The terminal box of a motor has a lid on a joint that slopes at 45°, and this joint must keep out dust and water jets to IP65, and oil mist as well. From the middle of the joint, with x up the slope, the lid measures 37 by 54 mm and the opening beneath it about 27 by 31 mm, with its middle at x = -0.7. Two M4 screws at y = ±20.5 clamp it. Two 3 mm dowels, at x = -8, y = -20.5 and x = 8, y = 20.5, stand 3.5 mm out of the box and must still enter the lid. The lid comes off when leads are fitted; 300 a year.

On a slope the seal must stay put before the screws are in, so it hangs on the box's two dowels through 3.4 mm holes. It is cut by laser from 1.5 mm nitrile sheet, which stands oil.

- Squeezed by a fifth to 1.2 mm, it leaves 2.3 mm of each dowel to enter the lid.
- The outline is 37 by 53 mm, set in 0.5 mm at each end of the lid.
- The opening of 27 by 31 mm follows the well below, so the leads have almost its full mouth. It leaves a land of 5 mm along the two long sides; the lower one overhangs the well by 0.6 mm, so 4.4 mm of it seals.
- The screw holes are 4.5 mm, with 2.75 mm of rubber between them and the opening.

The model, in OpenSCAD:

```openscad
// Lid gasket.

$fn = 96;

PLACE_PLAY = 0.4;  // across the recesses and dowel holes that only hold a piece in place until it is fastened
DOWEL_D = 3;
GASKET_T = 1.5;
WELL = [19, 31];
WELL_R = 4;
LID_L = 37;
LID_W = 54;
LID_POCKET = [26, 26, 11];
LID_M_CLEAR = 4.5;
LID_PITCH = 41;
LID_DOWELS = [[-8, -LID_PITCH / 2], [8, LID_PITCH / 2]];  // they keep lid and gasket from sliding off the slope

module rounded_rectangle(size, r) {
    offset(r = r)
        square([size[0] - 2 * r, size[1] - 2 * r], center = true);
}

module gasket() {
    linear_extrude(height = GASKET_T)
        difference() {
            rounded_rectangle([LID_L, LID_W - 1], 2);
            rounded_rectangle([LID_POCKET[0] + 1, WELL[1]], WELL_R);
            for (y = [-LID_PITCH / 2, LID_PITCH / 2])
                translate([0, y])
                    circle(d = LID_M_CLEAR);
            for (p = LID_DOWELS)
                translate(p)
                    circle(d = DOWEL_D + PLACE_PLAY);
        }
}

gasket();
```
